The canopy closes the front electronics bay of a spraying drone against rain, dust and a hose jet, in full sun. Take x from the middle, y rearward and z up from the floor, in mm. The bay's rim line runs through (0, -315), (±89, -289), (±130, -179) and (±130, -86). It is level at z 447 behind y -179 and climbs evenly to z 505 at the nose. A seal with a 3.2 mm crown sits on the rim, to be squeezed to 2.4 mm, half above that line and half below. Bosses with M3 threads stand at (±48, -291), z 495; (±104, -207), z 459; (±119, -112) and (±52, -96), both z 447. Leads in mid-bay reach z 484. Behind, the face of a lift-out tank leans forward at 59° to the level from y -84, z 452. Make 2,000 a year.

Years of sun and washing point to ASA, and 2,000 a year pays for an injection mould. The shell is 2 mm thick and made of flat facets that rise to a peak at z 576, well over the leads. Its back face follows the tank's slope with 2 mm to spare, so the tank lifts past it.

The edge stops 1.2 mm above the rim line. The seal's squeeze must not depend on how hard someone turns a screw, so eight wells reach down and land on the bosses. Each well has a 2 mm floor and a 4 mm hole in a 7.5 mm bore. An M3 screw can then float 0.5 mm every way, because two long mouldings never shrink quite alike.

The shell opens downward and the wells upward, with 1° of draft on the skirt, so the mould needs no slides. The shell's inside corners are rounded by 1 mm.

CAD program (CadQuery, mm):

```python
"""Canopy."""

import math
import cadquery as cq

SIDES = (1, -1)
COVER_WALL = 2
DRAFT = 1
COVER_COVE = COVER_WALL / 2
CROWN_GAP = 2.4
TUB_BACK, TUB_SIDE, TUB_RIM, TUB_WAIST = -86, 130, 447, -179
NOSE_TIP = (0, -315, 505)
NOSE_CORNER = (89, -289)
CANOPY_SCREWS = [(48, -291), (104, -207), (119, -112), (52, -96)]
CANOPY_PEAK, CANOPY_CORNER, SKIRT = (0, -161, 576), (74, -151, 558), 4


def slope(angle):
    return math.tan(math.radians(angle))


def paired(points):
    """The points and their mirror images about x = 0."""
    return [(s * p[0], *p[1:]) for s in SIDES for p in points]


def post(at, d, z0, z1, draft=0):
    """A round boss or hole of diameter d at z0, narrowing by the draft toward z1."""
    base, length = cq.Workplane(origin=(*at, z0)), z1 - z0
    if not draft:
        return base.circle(d / 2).extrude(length)
    return cq.Workplane(obj=cq.Solid.makeCone(d / 2, d / 2 - length * slope(draft), length, cq.Vector(*at, z0), cq.Vector(0, 0, 1)))


def facet(a, b, c):
    """The plane through three corners that run anticlockwise seen from outside."""
    a, b, c = cq.Vector(*a), cq.Vector(*b), cq.Vector(*c)
    return cq.Plane(a, b - a, (b - a).cross(c - a))


def leaning(a, b, lean):
    """The wall that stands on the sloping line a to b, outside to the right, tipped inward at the top."""
    along = cq.Vector(b[0] - a[0], b[1] - a[1], 0).normalized()
    return facet(a, b, (b[0] - along.y * slope(lean), b[1] + along.x * slope(lean), b[2] + 1))


def symmetric(*planes):
    return [
        cq.Plane(*(cq.Vector(s * v.x, v.y, v.z) for v in (p.origin, p.xDir, p.zDir)))
        for s in SIDES
        for p in planes
    ]


def faceted(planes, inset=0):
    """What lies above z = 400 and inside all the planes, each moved in by inset."""
    body = cq.Workplane(origin=(0, 0, 400)).box(900, 900, 400, centered=(True, True, False))
    for plane in planes:
        body = body.cut(cq.Workplane(plane).workplane(offset=-inset).rect(2000, 2000).extrude(1000))
    return body.solids()


def rim_height(y):
    """Height of the rim's slope, which climbs from the waist to the nose tip."""
    return TUB_RIM + (y - TUB_WAIST) * (NOSE_TIP[2] - TUB_RIM) / (NOSE_TIP[1] - TUB_WAIST)


CORNER = (*NOSE_CORNER, rim_height(NOSE_CORNER[1]))
WAIST = (TUB_SIDE, TUB_WAIST, TUB_RIM)


def over_rim(lift=0):
    """All that lies above the tub's rim, raised by lift."""
    return (
        cq.Workplane("YZ")
        .polyline([(-400, rim_height(-400) + lift), (TUB_WAIST, TUB_RIM + lift), (50, TUB_RIM + lift), (50, 700), (-400, 700)])
        .close()
        .extrude(300, both=True)
    )


def canopy_seat(x, y):
    """Height of the boss under a canopy screw."""
    return round(max(TUB_RIM, rim_height(y)))


def raised(point, by):
    return (*point[:2], point[2] + by)


def canopy_facets():
    tip, corner, waist, back = (raised(p, SKIRT) for p in (NOSE_TIP, CORNER, WAIST, (TUB_SIDE, TUB_BACK, TUB_RIM)))
    skirt = [leaning(a, b, DRAFT) for a, b in ((NOSE_TIP, CORNER), (CORNER, WAIST), (WAIST, back))]
    return [
        *symmetric(*skirt, facet(tip, corner, CANOPY_PEAK), facet(corner, waist, CANOPY_CORNER), facet(waist, back, CANOPY_CORNER)),
        CANOPY_BACK,
        cq.Plane(cq.Vector(0, TUB_BACK, TUB_RIM), cq.Vector(-1, 0, 0), cq.Vector(0, 1, slope(DRAFT))),
    ]


CANOPY_BACK = facet((1, TUB_BACK, TUB_RIM + SKIRT), (-1, TUB_BACK, TUB_RIM + SKIRT), CANOPY_PEAK)
WELL_D, WELL_HOLE = 7.5, 4  # screw wells in the covers: screw and sealing washer float 0.5 each way, as two long mouldings shrink unlike


def screw_well(at, seat, hole=WELL_HOLE):
    """The boss that a cover's screw well stands in, and its hollow."""
    return post(at, WELL_D + 3, seat, 600, -DRAFT), post(at, WELL_D, seat + COVER_WALL, 600, -DRAFT).union(post(at, hole, seat - 1, seat + 3))


outer = faceted(canopy_facets())
core = faceted(canopy_facets(), COVER_WALL + COVER_COVE)
inner = core.shell(COVER_COVE).union(core)  # rounded along every edge
canopy = outer.intersect(over_rim(CROWN_GAP / 2)).cut(inner)

wells = [screw_well(p, canopy_seat(*p)) for p in paired(CANOPY_SCREWS)]
well_limit = faceted(canopy_facets(), 1)
for boss, _ in wells:
    canopy = canopy.union(boss.intersect(well_limit))
for _, hollow in wells:
    canopy = canopy.cut(hollow)

result = canopy
```
